A rotary stage's two table bearings are preloaded from below by one adjustable nut. All heights are above the stage's mounting face.
- The nut runs in an M44 × 1 thread in the bottom cover, from 0.5 to 5.7 mm. Above it the bore is 44.4 mm, up to the bearing.
- It presses the lower bearing's outer ring: 42 mm outside, underside at 10.5 mm. It may touch this ring only outside 38.5 mm, because the inner ring turns.
- The spindle's neck, 27 mm across, turns inside it and ends at 3 mm.
- An M4 set screw comes in radially at 8 mm and locks it.
- It is adjusted from below with the spindle in place, and must stay above the mounting face.
- It carries the 100 N payload besides the preload.
- 300 are needed a year.

The nut has to push a ring 4.8 mm above the end of the cover's thread, so it has a plain nose above 4 mm of M44 × 1. The nose is 41.5 mm across, small enough to follow the bearing into its 42 mm seat.

A recess 38.5 mm across and 1 mm deep in the end face keeps the push on the outer ring. The lock screw bears on the nose, where the wall is 6.75 mm thick, and so can't damage the thread.

The 28 mm bore leaves a 0.5 mm gap round the turning neck, which also helps to keep dust out. Four spanner holes, 3 mm across on a 35 mm circle, are reached from below.

It is turned from 11SMnPb30, which cuts a clean fine thread. Nose and thread come from one chucking, so the nose presses squarely. The nut is then blackened.

The part in CadQuery (millimetres):

```python
"""Ring nut. Preloads both main bearings through the lower outer ring; the lock screw bears on its solid nose.

z = 0 is the nut's underside, 1 mm above the stage's mounting face.
"""

from math import radians, tan
import cadquery as cq

POINT = 118  # drill point
LOWER_Z = 10.5
RING_CLEAR_D = 38.5  # what bears on a main outer ring stays outside this
NUT_THREAD = 44
NUT_Z, NUT_T, NUT_BORE, NUT_NOSE_D, NUT_RECESS = 1, 4, 28, 41.5, 1
NUT_H = LOWER_Z - NUT_Z
NUT_CHAMFER = (NUT_THREAD - NUT_NOSE_D) / 4
NUT_PINS, NUT_PIN_D, NUT_PIN_CIRCLE, NUT_PIN_DEPTH = 4, 3, 35, 2


def section(*corners):
    """Half section of a round piece, from (diameter, height) corners."""
    return cq.Workplane("XZ").polyline([(d / 2, z) for d, z in corners]).close()


def point_length(d):
    return d / 2 / tan(radians(POINT / 2))


def drilled_hole(d, depth):
    """Blind hole that ends in the drill's point, drilled upwards from z = 0."""
    outline = section((0, 0), (d, 0), (d, depth), (0, depth + point_length(d)))
    return outline.revolve(360, (0, 0, 0), (0, 1, 0)).val()


run, floor = NUT_CHAMFER, NUT_H - NUT_RECESS
nut = section(
    (NUT_BORE, 0), (NUT_THREAD - 2 * run, 0), (NUT_THREAD, run), (NUT_THREAD, NUT_T - run), (NUT_NOSE_D, NUT_T + run),
    (NUT_NOSE_D, NUT_H), (RING_CLEAR_D, NUT_H), (RING_CLEAR_D, floor), (NUT_BORE, floor),
).revolve(360, (0, 0, 0), (0, 1, 0))

pin_hole = drilled_hole(NUT_PIN_D, NUT_PIN_DEPTH)
pin_holes = (
    cq.Workplane("XY")
    .polarArray(NUT_PIN_CIRCLE / 2, 0, 360, NUT_PINS)
    .eachpoint(lambda loc: pin_hole.moved(loc))
)

result = nut.cut(pin_holes)
```
